- Ties the front and rear uprights of a robot's tower together, low down and at the top, on both sides. 800 a year, all to be interchangeable.
- Datum: the rail's middle; y along it (mm).
- Uprights: 20 x 20, centred at y ±147. One M5 screw comes through each, along the rail's axis, and reaches 10 mm past it.
- The upper rails also carry a top plate. Its M5 screws pass vertically through the rail at y ±60.
- A compartment wall lies against the uprights' inner faces, so the rail must not stand inward of them.
- Load: a 100 N push at the tower's top. Shared by both sides, it puts up to 9 N m on each rail end.
- Dry interior.

The uprights leave 314 - 40 = 274 mm between them, and that is the rail's length. Slotted 20 x 20 profile in 6063-T6 suits the section: it sits flush with the uprights, and its core hole takes an M5 thread without drilling.

Each end is sawn square and tapped 15 mm deep. The square face matters, because one screw alone must resist the push. The joint rocks about the face's edge, 10 mm from the screw, so 9 N m pulls on it with 900 N. The 10 mm of M5 thread that the screw engages carry this in aluminium.

Two 5.5 mm cross holes at y ±60 let the top plate's screws through. The lower rails don't use them, but get them too, so that one piece fits all four places.

CAD program (build123d, mm):

```python
"""Rail. Here it runs along z from its end at z = 0, so its middle, the brief's datum, lies at z = 137; y is vertical in the tower."""

import math
from build123d import *

PROFILE = 20
UPRIGHT_Y = 147
RAIL_L = 2 * UPRIGHT_Y - PROFILE
ROOF_SCREW_Y = 60


def sin(degrees):
    return math.sin(math.radians(degrees))


def cos(degrees):
    return math.cos(math.radians(degrees))


def tan(degrees):
    return math.tan(math.radians(degrees))


def facing(origin, way, across=None):
    """A frame whose z points along way."""
    return Plane(origin=origin, z_dir=way, x_dir=across).location


def outline(corners):
    """A face through corners (x, y) or (x, y, radius)."""
    points, ends, edges = [Vector(*c[:2]) for c in corners], [], []
    for k, (b, corner) in enumerate(zip(points, corners)):
        u, v = (points[k - 1] - b).normalized(), (points[(k + 1) % len(points)] - b).normalized()
        back = corner[2] / tan(u.get_angle(v) / 2) if len(corner) > 2 else 0
        ends.append((b + u * back, b + v * back, -u))
    for (start, end, way), following in zip(ends, ends[1:] + ends[:1]):
        edges += [Edge.make_tangent_arc(start, way, end)] if start != end else []
        edges += [Edge.make_line(end, following[0])] if end != following[0] else []
    face = Face(Wire(edges))
    return face if face.normal_at().Z > 0 else -face


def drill(places, diameter, depth):
    with Locations(*places):
        Hole(diameter / 2, depth)


FLIP = Rot(180, 0, 0)
RAIL_HOLES = [facing((0, PROFILE / 2, RAIL_L / 2 + end * ROOF_SCREW_Y), (0, 1, 0)) for end in (-1, 1)]


def profile_section():
    """20 x 20 profile with four 6 mm slots and an M5 core."""
    half = PROFILE / 2
    side = [(half, -half, 1.5), (half, -3.1), (half - 1.8, -3.1), (half - 1.8, -5.5), (6.6, -5.5), (3.9, -2.8), (3.9, 2.8), (6.6, 5.5), (half - 1.8, 5.5), (half - 1.8, 3.1), (half, 3.1)]
    face = outline([(c[0] * cos(a) - c[1] * sin(a), c[0] * sin(a) + c[1] * cos(a), *c[2:]) for a in (0, 90, 180, 270) for c in side])
    return Face(face.outer_wire(), [Wire.make_circle(2.1)])


with BuildPart() as part:
    extrude(profile_section(), RAIL_L, dir=(0, 0, 1))
    drill([FLIP, Pos(0, 0, RAIL_L)], 5, 15)
    drill(RAIL_HOLES, 5.5, PROFILE)

result = part.part
```
